In a wheel drive built 600 times a year, one shaft joins motor, gear, brake and encoder at up to 3,000 rpm, with 12 N m at peak and 8 N m from the brake. Taking the joint between motor and reducer as datum, a sun gear of bore 19, 16 mm wide, starts 7 mm in front of it and the planet carrier 23.2 mm; behind the joint come a 6205 bearing from 0 to 15 mm, the rotor's hub of bore 29.95 from 18 to 50, a 6204 bearing from 72 to 86, the brake's disc of bore 19 from 98 to 118, and an encoder ring of bore 15 from 145.6 to 163.6, held by an M4 set screw at 159.6 mm. Sun and brake take 6 x 6 x 14 mm keys, and each part must slide on from one end.

Everything is threaded onto one shaft, so its diameters fall away both ways from a 33 mm collar. The rotor's hub is pressed against one side of the collar and the 6205 sits against the other, which fixes the magnets lengthways.

Toward the reducer follow the bearing seat, a 24 mm shoulder that stops the sun, and a 19 mm stub. Toward the back come 30 mm for the hub, 26 mm as a shoulder for the 6204, its 20 mm seat, 19 mm for the brake and 15 mm for the encoder, with a flat for its set screw.

C45 is strong enough unhardened. Taking only 15.5 mm of the stub as sound beside its keyway, 12 N m gives 16 x 12,000 / (π x 15.5³) = 16 MPa.

The shaft is turned, then the seats are ground between the centres in its ends, so that they run true to each other. The bearing seats are 0.01 mm over size and the keyed stubs 0.02 mm under.

The model, in FreeCAD:

```python
"""Rotor shaft. It lies along Z with the reducer toward +Z; the joint between motor and reducer is at z = 173."""

import FreeCAD as App
import Part
from FreeCAD import Vector

MEDIUM = 4.76
LEAD_IN, CENTRE_D, CENTRE_DEPTH = 0.5, 3.46, 3  # 60-degree cones of the centre holes; the centre drill's pilot is not drawn
BALL_FIT = 0.01
SLIP = 0.02
REDUCER_X = 173
SUN_Z = 7
SUN_W = 16
MOTOR_L = 75
MOTOR_WALL = 15
STATOR_SEAT = 23
SHIELD_T = 16
SHIELD_SPIGOT = 3
FRONT_BEARING, REAR_BEARING = (25, 33.6, 52, 15), (20, 28.6, 47, 14)  # 6205 and 6204: bore, inner ring, outside, width
SHIELD_X, STATOR_X = REDUCER_X - MOTOR_L, REDUCER_X - STATOR_SEAT
BRAKE_X = SHIELD_X - SHIELD_T
MOTOR_SHAFT_D = 19
ROTOR_SEAT_D = 30
MOTOR_KEY = (6, 6, 14, 3.5)
ROTOR_SHAFT_X, SUN_X, SUN_SHOULDER, BRAKE_KEY_X = 10, REDUCER_X + SUN_Z, 24, 65  # the sun lies between this shoulder and the carrier
ROTOR_SHAFT_END, SUN_KEY_X = SUN_X + SUN_W, SUN_X + SUN_W / 2
ROTOR_HUB_L = 32
ROTOR_COLLAR = STATOR_X + 5
BRAKE_L = 49.8
ENCODER_X = BRAKE_X - BRAKE_L - MEDIUM
ENCODER_BORE = 15
ENCODER_FLAT, ENCODER_FLAT_L = 6.5, 8


def turn(*corners):
    """Revolves a half section about Z. A corner is (diameter, z), or (diameter, z, chamfer)."""
    points, spots = [], [Vector(c[0] / 2, 0, c[1]) for c in corners]
    for k, (corner, here) in enumerate(zip(corners, spots)):
        beside = (spots[k - 1], spots[(k + 1) % len(spots)])
        points += [here + (other - here).normalize() * corner[2] for other in beside] if len(corner) > 2 else [here]
    section = Part.Face(Part.makePolygon(points + points[:1]))
    return section.revolve(Vector(0, 0, 0), Vector(0, 0, 1), 360)


def keyway(key, shaft_d, z):
    width, height, length, depth = key
    r, y = width / 2, shaft_d / 2 - depth
    low, high = z - length / 2, z + length / 2
    a, b = Vector(-r, y, low + r), Vector(r, y, low + r)
    c, d = Vector(r, y, high - r), Vector(-r, y, high - r)
    slot = Part.Wire([
        Part.Arc(a, Vector(0, y, low), b).toShape(),
        Part.LineSegment(b, c).toShape(),
        Part.Arc(c, Vector(0, y, high), d).toShape(),
        Part.LineSegment(d, a).toShape(),
    ])
    return Part.Face(slot).extrude(Vector(0, height, 0))


rear, front, stub = SHIELD_X + SHIELD_SPIGOT, REDUCER_X - MOTOR_WALL, MOTOR_SHAFT_D - SLIP
collar, rear_seat, front_seat = ROTOR_COLLAR, REAR_BEARING[0] + BALL_FIT, FRONT_BEARING[0] + BALL_FIT
steps = [(ENCODER_BORE - SLIP, ROTOR_SHAFT_X, ENCODER_X), (stub, ENCODER_X, rear - REAR_BEARING[3]), (rear_seat, rear - REAR_BEARING[3], rear), (26, rear, collar - ROTOR_HUB_L), (ROTOR_SEAT_D, collar - ROTOR_HUB_L, collar)]
shaft = turn((0, ROTOR_SHAFT_X + CENTRE_DEPTH), (CENTRE_D, ROTOR_SHAFT_X), *[corner for d, x0, x1 in steps for corner in ((d, x0, 0.3), (d, x1))], (33, collar), (33, front), (front_seat, front), (front_seat, REDUCER_X - 1),
             (SUN_SHOULDER, REDUCER_X), (SUN_SHOULDER, SUN_X, 0.3), (stub, SUN_X), (stub, ROTOR_SHAFT_END, LEAD_IN), (CENTRE_D, ROTOR_SHAFT_END), (0, ROTOR_SHAFT_END - CENTRE_DEPTH))
for x in (BRAKE_KEY_X, SUN_KEY_X):
    shaft = shaft.cut(keyway(MOTOR_KEY, MOTOR_SHAFT_D, x))
flat = Part.makeBox(2 * ENCODER_BORE, ENCODER_BORE - ENCODER_FLAT, ENCODER_FLAT_L, Vector(-ENCODER_BORE, ENCODER_FLAT, ROTOR_SHAFT_X))  # flat for the encoder's set screw
shaft = shaft.cut(flat)

result = shaft
Part.show(result)
```
